The base is the deck of a hand-worked skewering machine that is carried about and washed daily with hot water and detergent; 1,000 are needed a year. From its centre (x, y in mm) it takes M6 feet at x 0 and ±258, y ±135; M6 hinge screws at x -217 and -135, y 133; M5 pegs at x -244 and -102, y 0; and M4 screws at x -260.5 and -85.5, y ±50, at x -81.5, y ±134, at x -62.5 and 211.5, y ±115 and ±153, and at x 241 and 273, y ±14.8, with the outermost feet of these fittings reaching x 278 and y ±158. At worst the fittings at y ±14.8 press down with 1,020 N while those at x 211.5 pull up with 970 N, and a separate channel 64 mm wide and 250 mm long, centred under x 232, shares that load.

Everything bolts to one flat face, so a shallow pan folded from a single sheet does the job. I take 304 stainless for the daily wash, laser cut, folded on a press brake and polished.

The outermost fittings set the size at 565 x 320 mm. At 1.5 mm thick the pan weighs about 2.4 kg; 2 mm would add 0.8 kg to something that is carried. The channel beneath deals with the worst load, so the deck needn't be thicker.

The edges fold down 15 mm, which stiffens them and hides the nuts. The bends have a 1.5 mm inside radius. Reliefs at the corners let adjoining flanges fold freely, and the seams stay 0.2 mm open, so no corner needs welding. Clearance holes of 4.5, 5.5 and 6.6 mm leave the fitter some room to align the fittings.

The model, in CadQuery:

```python
"""Base."""

import cadquery as cq

SHEET = 1.5
SEAM = 0.2
M4_HOLE = 4.5
M5_HOLE = 5.5
M6_HOLE = 6.6
BUSH_FLANGE_T = 1
BASE_L, BASE_W, RIM = 565, 320, 15
FOOT_X = 258
FOOT_Y = 135
TRAY_X = -173
TRAY_L = 160
PEG_X = 71
RAIL = 12
RAIL_SCREW_Y = 50
RAIL_PLAY = 1.5  # a side, for a tray that is hot from the wash
LID_X = -176
HINGE_Y = 146
STAND_SCREW_X = 41
STAND_SCREW_Y = -13
ROD_Y = 134
ROD_LEFT = -70.5
ROD_SPAN = 290
SUPPORT_T = 16
SUPPORT_PITCH = 38
REST_SCREW = 11
BLOCK_T = 12
BLOCK_PITCH = 32
PIVOT_X = 257
DISC_FITTED = 0.8
FRICTION_T = 2  # on each side a disc spring presses a washer on the bush's flange, and the lever stays where it is left
LEVER_T = 10
SUPPORT_XS = (ROD_LEFT + SUPPORT_T / 2, ROD_LEFT + ROD_SPAN - SUPPORT_T / 2)
BLOCK_Y = LEVER_T / 2 + DISC_FITTED + FRICTION_T + BUSH_FLANGE_T + BLOCK_T / 2
SIDES = (-1, 1)
FOOT_PLACES = [(x, s * FOOT_Y) for s in SIDES for x in (-FOOT_X, 0, FOOT_X)]
RAIL_XS = [TRAY_X + s * (TRAY_L / 2 + RAIL_PLAY + RAIL / 2) for s in SIDES]
RAIL_SCREWS = [(x, s * RAIL_SCREW_Y) for x in RAIL_XS for s in SIDES]
PEGS = [(TRAY_X + s * PEG_X, 0) for s in SIDES]
STAND_SCREWS = [(LID_X + s * STAND_SCREW_X, HINGE_Y + STAND_SCREW_Y) for s in SIDES]
REST_SCREWS = [(ROD_LEFT - REST_SCREW, s * ROD_Y) for s in SIDES]
SUPPORTS = [(x, s * ROD_Y) for x in SUPPORT_XS for s in SIDES]
SUPPORT_SCREWS = [(x, y + s * SUPPORT_PITCH / 2) for x, y in SUPPORTS for s in SIDES]
BLOCK_SCREWS = [(PIVOT_X + s * BLOCK_PITCH / 2, side * BLOCK_Y) for side in SIDES for s in SIDES]
DECK_SCREWS = RAIL_SCREWS + REST_SCREWS + SUPPORT_SCREWS + BLOCK_SCREWS

part = (
    cq.Workplane("XY")
    .rect(BASE_L, BASE_W)
    .extrude(-RIM)
    .faces(">Z")
    .edges()
    .fillet(2 * SHEET)
    .faces("<Z")
    .shell(-SHEET)
)

# bend reliefs and open corner seams
corners = cq.Workplane("XY").rarray(BASE_L, BASE_W, 2, 2)
reliefs = corners.box(4 * SHEET, 4 * SHEET, 4 * SHEET)
seams = corners.rect(2 * (SHEET + SEAM), 2 * (SHEET + SEAM)).extrude(-RIM)
part = part.cut(reliefs).cut(seams)

for places, d in (FOOT_PLACES + STAND_SCREWS, M6_HOLE), (PEGS, M5_HOLE), (DECK_SCREWS, M4_HOLE):
    part = part.pushPoints(places).hole(d)

result = part
```
